- Needed: a guard that keeps fingers, leads and grit out of a spur gear pair in a small indoor robot, and ties the tops of two bearing blocks together.
- Datum: the large gear's axis; x along it, y across, z up.
- Large gear: radius 27.5 mm, x = 6.5 to 12.5. Small gear: axis at y = −35, radius 9.5 mm, x = 0 to 12.8.
- A drum of 33 mm diameter on the large gear's axis runs out toward −x, to x = −12.5, and turns with it.
- Blocks: x = 13 to 21 and −21 to −13, y = ±14, tops at z = 30, each with M3 threads at y = ±9 in the middle of its thickness.
- The +x block also runs on to y = −56, where its top is at z = 21, and shuts most of that side of the gears. The inner corner where this low part meets the high one has a 6 mm radius.
- The floor lies at z = −29.
- Peak tooth force is 82 N, taken by the blocks.
- 20 a year; dry, some dust.

A thin hood with a stepped outline and a flat bridge on top would need a mould or several bent pieces. Sintered in PA12 it is one piece, with no tool for 20 a year.

The bridge is 3 mm thick and 44 x 28 mm, and lies on both blocks with four M3 screws, so it holds their tops at the right distance. The hood's walls are 1.6 mm, since they only guard. Its sloping roof thins from 2.1 mm at the top to 1.2 mm at its lower corner, which can still be sintered. They keep 1.5 mm from the large gear at the side, 2.5 mm above it and 2 mm from the small gear's teeth.

Each block closes part of its side, and the hood's walls close the rest:
- The +x wall stands beyond y = 14.3, and also above the block's low part, from y = −14.3 outward and down to z = 21.5. That corner is rounded by 6 mm to clear the block's. Without this piece a gap 20 mm long and up to 9 mm high would stay open above the low part.
- The hood runs on over the drum to the −x block. Its −x wall, at x = −14.9 to −13.3, is cut out only for the block, from y = −14.3 to 14.3 up to the bridge, and clears the drum's end by 0.8 mm. A wall nearer the gears, with an opening to drop over the drum, would leave a gap 35 mm wide and 12 mm high under it.

A lead or a small fingertip could reach the large gear through either gap. The slits that remain round the blocks and under the foot are at most 0.6 mm wide, so only dust and the finest grit can pass. Both cut-outs are open at the foot, so the cover drops straight on. The foot ends 0.5 mm above the floor, so that the bridge seats first.

CAD program (FreeCAD, mm):

```python
"""Gear cover. It ties the two bearing blocks together and covers the gear pair; its origin lies on the large gear's axis."""

import math

import FreeCAD as App
import Part
from FreeCAD import Vector

TYRE_D = 100
AXLE_Z = TYRE_D / 2
PLATE_Z, PLATE_T = 18, 3  # underside and thickness of the chassis plate
FLOOR_Z = PLATE_Z + PLATE_T


def block(x0, x1, y0, y1, z0, z1):
    """A box between the given faces."""
    return Part.makeBox(abs(x1 - x0), abs(y1 - y0), abs(z1 - z0), Vector(min(x0, x1), min(y0, y1), min(z0, z1)))


def rod(d, start, end):
    """A cylinder between two points."""
    way = Vector(*end) - Vector(*start)
    return Part.makeCylinder(d / 2, way.Length, Vector(*start), way)


def outline(points):
    """A face through corners (x, y) or (x, y, radius)."""
    corners = [Vector(p[0], p[1], 0) for p in points]
    stops = []
    for i, p in enumerate(points):
        corner = corners[i]
        if len(p) > 2:
            back = (corners[i - 1] - corner).normalize()
            ahead = (corners[(i + 1) % len(corners)] - corner).normalize()
            inward = (back + ahead).normalize()
            half = back.getAngle(ahead) / 2
            reach = p[2] / math.tan(half)
            middle = corner + inward * (p[2] / math.sin(half) - p[2])
            stops.append((corner + back * reach, middle, corner + ahead * reach))
        else:
            stops.append((corner,))
    edges = []
    for last, stop in zip(stops[-1:] + stops[:-1], stops):
        edges.append(Part.LineSegment(last[-1], stop[0]).toShape())
        if len(stop) > 1:
            edges.append(Part.Arc(*stop).toShape())
    return Part.Face(Part.Wire(edges))


def extrude_x(face, x, length):
    """A face drawn in (y, z), extruded along +x from the given x."""
    solid = face.extrude(Vector(0, 0, length))
    solid.Placement = App.Placement(Vector(x, 0, 0), App.Rotation(Vector(1, 1, 1), 120))
    return solid


CLEAR = {2: 2.4, 2.5: 2.9, 3: 3.4, 4: 4.8, 5: 5.5}  # clearance holes
MODULE = 1
PINION_TEETH = 17
SPUR_TEETH = 53
MOTOR_Y = -MODULE * (PINION_TEETH + SPUR_TEETH) / 2
SEAT_FROM = 13
BLOCK_T = 8
BLOCK_HALF = 14
BLOCK_TOP = 30
BLOCK_HOLES = 9
MOUNT_HALF = 21  # top of the +x block's low part
BLOCK_FOOT = AXLE_Z - FLOOR_Z
COVER_T, COVER_WALL = 3, 1.6

COVER_HOLES = [(x * (SEAT_FROM + BLOCK_T / 2), y * BLOCK_HOLES) for x in (-1, 1) for y in (-1, 1)]

right = MODULE * (SPUR_TEETH / 2 + 1) + 1.5
left = MOTOR_Y - MODULE * (PINION_TEETH / 2 + 1) - 2
foot, front = 0.5 - BLOCK_FOOT, -SEAT_FROM - 0.3
side, low = BLOCK_HALF + 0.3, MOUNT_HALF + 0.5  # the walls' edges beside the blocks and above the low part


def hood(wall, roof):
    return outline([(right + wall, foot), (right + wall, BLOCK_TOP + roof, 14 + wall), (-BLOCK_HALF - 8, BLOCK_TOP + roof, 14 + wall), (left - wall, 12, 8 + wall),
                    (left - wall, foot)])


cover = extrude_x(hood(COVER_WALL, COVER_T), front - COVER_WALL, SEAT_FROM + 0.3 + 2 * COVER_WALL - front)
cover = cover.cut(extrude_x(hood(0, 0), front, SEAT_FROM + 0.3 - front))
cover = cover.cut(extrude_x(outline([(left - 5, foot), (side, foot), (side, BLOCK_TOP), (-side, BLOCK_TOP), (-side, low, 6), (left - 5, low)]),
                            SEAT_FROM - 0.3, BLOCK_T))  # room for the +x block
cover = cover.cut(block(-30, 0.3 - SEAT_FROM, -side, side, foot, BLOCK_TOP))  # room for the -x block

half_x = SEAT_FROM + BLOCK_T + 1
plate = outline([(-half_x, -BLOCK_HALF, 3), (half_x, -BLOCK_HALF, 3), (half_x, BLOCK_HALF, 3), (-half_x, BLOCK_HALF, 3)])
plate.translate(Vector(0, 0, BLOCK_TOP))
cover = cover.fuse(plate.extrude(Vector(0, 0, COVER_T))).removeSplitter()
cover = cover.cut([rod(CLEAR[3], (x, y, BLOCK_TOP), (x, y, BLOCK_TOP + COVER_T)) for x, y in COVER_HOLES])

result = cover.removeSplitter()
Part.show(result)
```
